The lid shuts four lithium cells into a quadcopter's clip-on battery and guides it home, one way round only; 2,000 are needed a year. In mm from the ground under the body's middle (nose −y), it lies on the shell's 0.85 wide ledge at z = 22.1, along (0, 66), (26, 64), (38, 61), (48, 55), (57, 38), (52.5, 18), (47.5, 0), mirrored about both axes, and on the walls of the two latches' pockets, centred on x = ±36.1 and y = ±8.95; the cells below end at x = ±35.2; the airframe's floor, at z = 25.5, has wells at x = ±30, 6.5 wide at y = −56 and 5.5 at y = 56, the rear ones free up to z = 36.6, and the battery overtravels by 0.6. A 26 × 7 socket passes at y = 52.6, two latches' hooks pass at x = ±39 to ±44.4, |y| = 3 to 6.9, each latch pushing up with 30 N at most, and 6 mm springs, 14 long in place, press the floor with 13 N at (43, 32) and (−43, −32).

The lid is part of the cells' housing, so it is moulded in flame-rated PC-ABS. The plate is 1.1 mm thick. Ridges 0.5 mm wide and 0.35 mm high run along the ledge and round the latches' pockets. They melt in an ultrasonic weld, which closes the cells in without screws and carries the latches' push.

Four guides rise to z = 35.8. With the overtravel they reach 36.4, 0.2 mm short of what hangs in the rear wells. They are 6 mm thick in front and 5 mm behind, so a reversed battery stops at the 5.5 mm wells. Pointed tips find the wells 10 mm before home. The guides are hollow, with 1.2 mm walls, so that they cool without sink marks. If the hollows ended at z = 32.6, where the points begin, the tips would be solid and up to 3.2 mm thick, and would sink or hold voids. So each hollow runs on 2 mm as a cone, narrowing to 0.4 mm, which leaves walls of 1.1 to 1.2 mm there too.

The springs need 14 mm and the gap above the lid is only 2.3 mm, so each stands in a well 6.7 mm wide that reaches down to z = 11.5. The socket's window has 0.2 mm of play all round.

CAD program (CadQuery, mm):

```python
"""Battery lid."""

import math
import cadquery as cq

DRAFT = 1
PLAN = [(0, 66), (13, 65.5), (26, 64), (38, 61), (48, 55), (54.5, 47), (57, 38),
        (56, 28), (52.5, 18), (49, 9), (47.5, 0)]
HALF_WIDTH, HALF_LENGTH = 57, 66
LID_Z = (22.1, 23.2)
BELLY_NECK = [(20, -0.4), (LID_Z[0], -0.35)]
LID_EDGE, DIRECTOR = [(LID_Z[0], 0.3), (LID_Z[1], 0.33)], (0.5, 0.35)  # an energy director's width and height
POSTS = [((x, y), well) for x in (-30, 30) for y, well in ((-56, 6.5), (56, 5.5))]
BLADE_PLUG = (26, 7)
BLADE_PLUG_Y = 52.6
FENCE_X = 35.5
RIB = 1.2
LATCH_HALF = 8.1
LATCH_TRAVEL = 2
KEY_PLAY = 0.25
HOOK_Y = (3, 6.9)
HOOK_X = (41, 43)
BARB_TIP = 44.4
GUIDE_TOP, GUIDE_TAPER, GUIDE_TIP, GUIDE_PLAY = 35.8, 3.2, 1.8, 0.25  # the guides enter the wells 10 mm before home, 4.6 before the blades meet
HOLLOW_TIP, HOLLOW_TAPER = 0.4, 2  # the cone that ends a guide's hollow: its width at the top, and its height
EJECT_AT = (43, 32)
EJECT_D = 6
EJECT_SEAT = 11.5
PLAY = 0.2


def outline(z, offset=0):
    """The body's outline at height z, moved out by offset."""
    half = PLAN + [(x, -y) for x, y in PLAN[-2::-1]]
    ring = [cq.Vector(x, y, z) for x, y in half + [(-x, y) for x, y in half[-2:0:-1]]]
    outward = [cq.Vector(0, 0, 1).cross(ring[(k + 1) % len(ring)] - ring[k - 1]).normalized() for k in range(len(ring))]
    points = [p + n * offset for p, n in zip(ring, outward)]
    return cq.Wire.assembleEdges([cq.Edge.makeSpline(points, periodic=True, parameters=list(range(len(ring) + 1)))])


def layers(rows):
    """A solid through the outlines of these two rows."""
    return cq.Workplane(obj=cq.Solid.makeLoft([outline(*row) for row in rows], True))


def block(x, y, z, draft=DRAFT, r=0):
    """A rib, pad or window: x and y hold at its root z[0], and it narrows toward z[1]."""
    less = abs(z[1] - z[0]) * math.tan(math.radians(draft))
    root = cq.Sketch().rect(x[1] - x[0], y[1] - y[0])
    tip = cq.Sketch().rect(x[1] - x[0] - 2 * less, y[1] - y[0] - 2 * less)
    if r:
        root = root.vertices().fillet(r)
        tip = tip.vertices().fillet(r - less)
    return (
        cq.Workplane(origin=((x[0] + x[1]) / 2, (y[0] + y[1]) / 2, z[0]))
        .placeSketch(root, tip.moved(cq.Location((0, 0, z[1] - z[0]))))
        .loft(ruled=True)
    )


def about(middle, size):
    return middle - size / 2, middle + size / 2


def both_sides(piece):
    """The piece and its twin, half a turn round Z."""
    return piece.union(piece.rotate((0, 0, 0), (0, 0, 1), 180))


def round_piece(at, points):
    """A round piece that stands at a place: (radius, z) corners in the XZ plane."""
    return cq.Workplane("XZ", origin=(*at, 0)).polyline(points).close().revolve(360, (0, 0, 0), (0, 1, 0))


def hook_slots(x, z):
    """Room for the hooks of one latch."""
    y = (HOOK_Y[0] - KEY_PLAY, HOOK_Y[1] + KEY_PLAY)
    return block(x, y, z).union(block(x, (-y[1], -y[0]), z))


def director(x, y, z, way):
    """A straight ridge for an ultrasonic weld, along the longer of x and y; it stands on z, points along way, and melts into the other piece."""
    return block(x, y, (z, z + way * DIRECTOR[1]), 30)


def blade_window(z, play):
    return block(about(0, BLADE_PLUG[0] + 2 * play), about(BLADE_PLUG_Y, BLADE_PLUG[1] + 2 * play), z, r=1)


def guide_hollow(at, well):
    """The hollow in a guide, which runs on as a cone into the tip, so that no thick plastic is left there."""
    root, bottom, shoulder = well / 2 - GUIDE_PLAY - RIB, LID_Z[0] - 0.1, GUIDE_TOP - GUIDE_TAPER
    lean, top = (shoulder - bottom) * math.tan(math.radians(DRAFT)), shoulder + HOLLOW_TAPER
    return round_piece(at, [(0, bottom), (root, bottom), (root - lean, shoulder), (HOLLOW_TIP / 2, top), (0, top)])


def eject_cup(more=0):
    """The well in which an eject spring stands."""
    top, radius = LID_Z[1] + 0.1, (EJECT_D + 0.7) / 2 + more
    height = top - (EJECT_SEAT - more)
    tip = radius - height * math.tan(math.radians(0.6))
    return cq.Workplane(obj=cq.Solid.makeCone(radius, tip, height, cq.Vector(*EJECT_AT, top), cq.Vector(0, 0, -1)))


through, pocket, (width, height) = (LID_Z[1] + 0.5, LID_Z[0] - 0.5), LATCH_HALF + KEY_PLAY + RIB / 2, DIRECTOR
middle = (BELLY_NECK[1][1] + LID_EDGE[0][1]) / 2
lid = layers(LID_EDGE)

# Energy directors on the belly's ledge and round the latches' pockets shut the cells in
lid = lid.union(
    layers([(LID_Z[0] - height, middle + 0.05), (LID_Z[0], middle + width / 2)])
    .cut(layers([(LID_Z[0] - height, middle - 0.05), (LID_Z[0], middle - width / 2)]))
)
lid = lid.cut(both_sides(block((FENCE_X, HALF_WIDTH), about(0, 2 * pocket - width), (LID_Z[0], through[1]), 0)))
lid = lid.union(both_sides(director(about(FENCE_X + RIB / 2, width), about(0, 2 * pocket + width), LID_Z[0], -1)))
for s in (-1, 1):
    lid = lid.union(both_sides(director((FENCE_X + RIB / 2, PLAN[-2][0] + 0.05), about(s * pocket, width), LID_Z[0], -1)))

# Four hollow, pointed guides; the two in front are too thick for the rear wells
for at, well in POSTS:
    root, shoulder = well / 2 - GUIDE_PLAY, GUIDE_TOP - GUIDE_TAPER
    lean = (shoulder - LID_Z[1]) * math.tan(math.radians(0.6))
    guide = round_piece(at, [(0, LID_Z[0]), (root, LID_Z[0]), (root, LID_Z[1]), (root - lean, shoulder),
                             (GUIDE_TIP / 2, GUIDE_TOP), (0, GUIDE_TOP)])
    lid = lid.union(guide).cut(guide_hollow(at, well))

# Wells that guide the eject springs, which press on the airframe's floor; openings for hooks and socket, which is potted in its window
below = block(about(0, 4 * HALF_WIDTH), about(0, 4 * HALF_LENGTH), (0, LID_Z[0]), 0)
lid = (
    lid.union(both_sides(eject_cup(1.1).intersect(below)))
    .cut(both_sides(eject_cup()))
    .cut(both_sides(hook_slots((HOOK_X[0] - LATCH_TRAVEL - 0.03, BARB_TIP + PLAY), through)))
    .cut(blade_window(through, PLAY))
)

result = lid
```
